Spray tips cool a firefighting robot from a water tube along each side of its hull, and this stem carries one tip on the tube. The tube is of stainless steel 304, 25 in diameter with a 3 mm wall and an 8 mm hole at each stem. The tip has an M8 thread 7 long, a 12 mm shoulder, and its mouth 8 above that shoulder. Measured from the tube's centre, the hull's edge beside it stands about 45 high, and half of the tips must spray over it. Each tip takes 3.5 l/min, and the supply can reach 16 bar. The water may be dirty or carry foam, and the stem stays wet outdoors. With eight on a robot, 480 are needed a year.

At 480 a year a small turned part from 12 mm bright bar is the plain answer. The bar already matches the tip's shoulder, so the outside needs no cut along its length. I choose 304 because it stands wet and welds to a stainless tube.

A spigot of 7.8, 3 long, drops into the tube's 8 mm hole and places the stem for welding. The stem is 28 long, so the tip's seat lies 40.5 above the tube's centre and its mouth 48.5, just over the hull's edge.

A 4 mm bore carries 3.5 l/min at 4.6 m/s. The M8 thread is 10 deep for a 7 mm stud, and leaves 2 mm of wall round it, ample for 16 bar.

CAD program (CadQuery, mm):

```python
"""Mist nozzle."""

import math
import cadquery as cq

PITCH = {3: 0.5, 4: 0.7, 5: 0.8, 6: 1, 8: 1.25, 10: 1.5, 12: 1.75, 16: 2, 20: 2.5}  # ISO 261 coarse threads
MIST_D = 12
MIST_H = 28


def tap(body, size, depth):
    """Blind tapped hole in the top: the thread at its major diameter, and the core hole three pitches deeper."""
    core = round(size - PITCH[size] + 0.001, 1)
    core_depth = depth + 3 * PITCH[size]
    tip = core / 2 / math.tan(math.radians(140 / 2))
    drill = (
        cq.Workplane("XZ", origin=(0, 0, MIST_H))
        .polyline([(0, 0), (core / 2, 0), (core / 2, -core_depth), (0, -core_depth - tip)])
        .close()
        .revolve(360, (0, 0), (0, 1))
    )
    return body.faces(">Z").workplane(origin=(0, 0, MIST_H)).hole(size, depth).cut(drill)


def make_mist_nozzle():
    """The stem that is welded to the tube; a spray tip screws into its top. z = 0 is the tube's outside, 12.5 above its centre."""
    nozzle = (
        cq.Workplane("XY")
        .circle(MIST_D / 2)
        .extrude(MIST_H)
        .faces("<Z")
        .workplane()
        .circle(7.8 / 2)
        .extrude(3)
        .faces("<Z or >Z")
        .edges()
        .chamfer(0.5)
        .faces(">Z")
        .workplane(origin=(0, 0, MIST_H))
        .hole(4)
    )
    return tap(nozzle, 8, 10)


result = make_mist_nozzle()
```
